- Closes a 43 mm bay between the switch and the first socket of a rack power strip. Insulated wires run beneath it, and bare live bars begin 9 mm past the seam on the socket side.
- Datum: front face, on the centreline.
- Housing: 40.8 mm wide inside. Rails 1.4 mm wide, 10.5 to 12 mm down. Behind them, lips from 15.9 to 17.1 mm off centre begin 12.25 mm down, on a shelf 14.25 mm down. The cover slides in from one end.
- Switch side: the neighbour's tongue reaches 2 mm under this cover, plus a 0.5 mm moulding stub. It is 33.4 mm wide and lies 2.1 to 3.2 mm down.
- Socket side: the next module has a 2 mm plate and a pointed well, whose outside tip lies 0.4 mm beyond the bay's edge.
- People lean a hand on it. The seam to the socket must not open onto the bars.
- 20,000 a year.

A hand may rest here, so the plate is 3 mm thick. The piece is moulded in flame-retardant PC-ABS, 42.8 mm long, which leaves 0.2 mm for the plastic to grow more than the housing.

Its skirts are 2.8 mm thick and 14 mm deep, and end between the lips and the walls. Their grooves are 1.8 mm high for a 1.5 mm rail, so the cover slides freely but cannot lift out. Chamfers of 0.3 mm at both ends lead it onto the rails and form the seams.

The neighbour's tongue lies higher than the underside of a 3 mm plate, so a rebate thins the plate to 2 mm at the switch end. It runs 2.95 mm in, enough for the tongue and its stub.

At the socket end the cover has a tongue of its own, 2.2 mm long and 1.1 mm thick, which closes the seam from below. It is notched in the middle to pass the well's tip.

The model, in FreeCAD:

```python
"""Blank cover."""

import math

import FreeCAD as App
import Part
from FreeCAD import Vector

SIDE = 44
PITCH = 43
FINE_DRAFT = 0.5
PROFILE_WALL = 1.6
INSIDE = SIDE / 2 - PROFILE_WALL
RAIL_DOWN, RAIL_H, RAIL_W = 10.5, 1.5, 1.4  # rails that hold the modules
PLATE, SEAM, PLAY, END_PLAY = 2, 0.3, 0.25, 0.2
MODULE_L, MODULE_W = PITCH - END_PLAY, 2 * (INSIDE - PLAY)
SKIRT, SKIRT_H, ROOT_R, LIFT = 2.8, 14, 0.5, 0.3
LAP_L, LAP_W, LAP_T, LAP_PLAY = 2.2, 33.4, 1.1, 0.1  # a tongue closes the seam under the next module
VESTIGE = 0.5  # each module is gated on the tip of its tongue; the gate's stub stands so far proud
COVER_PLATE = 3
WELL_L = 41.5
WELL_W = 21.5
WELL_R = 3
WELL_WALL = 1.6


def module_blank(length):
    """A module's outside, face at z = 0, with the grooves that ride on the profile's rails."""
    groove_h = RAIL_H + LIFT
    grooves = [
        Part.makeBox(length, 2 * RAIL_W, groove_h, Vector(-length / 2, y - RAIL_W, -RAIL_DOWN - groove_h))
        for y in (-MODULE_W / 2, MODULE_W / 2)
    ]
    blank = Part.makeBox(length, MODULE_W, SKIRT_H, Vector(-length / 2, -MODULE_W / 2, -SKIRT_H))
    return blank.cut(grooves[0]).cut(grooves[1])


def well(origin, height, grow):
    # the ends are pointed at 90 degrees
    tip, side = WELL_L / 2 + grow * math.sqrt(2), WELL_W / 2 + grow
    flat = tip - side
    corners = [(tip, 0), (flat, side), (-flat, side), (-tip, 0), (-flat, -side), (flat, -side), (tip, 0)]
    outline = Part.makePolygon([origin + Vector(x, y, 0) for x, y in corners])
    prism = Part.Face(outline).extrude(Vector(0, 0, height))
    upright = [e for e in prism.Edges if abs(e.tangentAt(e.FirstParameter).z) > 0.9]
    return prism.makeFillet(WELL_R + grow, upright)


def module(plate):
    """The chamfers at its ends are the seams, and lead it onto the rails; its tongue is notched for a well's tip."""
    bottom = MODULE_W / 2 - SKIRT
    top = bottom - (SKIRT_H - plate) * math.tan(math.radians(FINE_DRAFT))
    section = Part.makePolygon([
        Vector(-PITCH, -bottom, -SKIRT_H),
        Vector(-PITCH, bottom, -SKIRT_H),
        Vector(-PITCH, top, -plate),
        Vector(-PITCH, -top, -plate),
        Vector(-PITCH, -bottom, -SKIRT_H),
    ])
    inside = Part.Face(section).extrude(Vector(2 * PITCH, 0, 0))
    roots = [
        e for e in inside.Edges
        if abs(e.CenterOfMass.x) < 0.1 and abs(e.CenterOfMass.z + plate) < 0.1
    ]
    inside = inside.makeFillet(ROOT_R, roots)

    body = module_blank(MODULE_L)
    ends = [e for e in body.Edges if abs(abs(e.CenterOfMass.x) - MODULE_L / 2) < 0.001]
    body = body.makeChamfer(SEAM, ends).cut(inside)

    lap_bottom = -PLATE - LAP_PLAY - LAP_T
    root = Part.makeBox(
        LAP_T, LAP_W, LAP_PLAY + LAP_T, Vector(MODULE_L / 2 - LAP_T, -LAP_W / 2, lap_bottom)
    )
    tongue = Part.makeBox(LAP_L, LAP_W, LAP_T, Vector(MODULE_L / 2, -LAP_W / 2, lap_bottom))
    tongue = tongue.cut(well(Vector(PITCH, 0, lap_bottom), LAP_T, WELL_WALL + PLAY))
    return body.fuse(root).fuse(tongue)


# rebate for the switch carrier's tongue
rebate_l, rebate_w = 2 * (LAP_L + VESTIGE + PLAY), LAP_W + 2 * PLAY
rebate = Part.makeBox(
    rebate_l, rebate_w, PLATE, Vector(-MODULE_L / 2 - rebate_l / 2, -rebate_w / 2, -2 * PLATE)
)

result = module(COVER_PLATE).cut(rebate).removeSplitter()
Part.show(result)
```
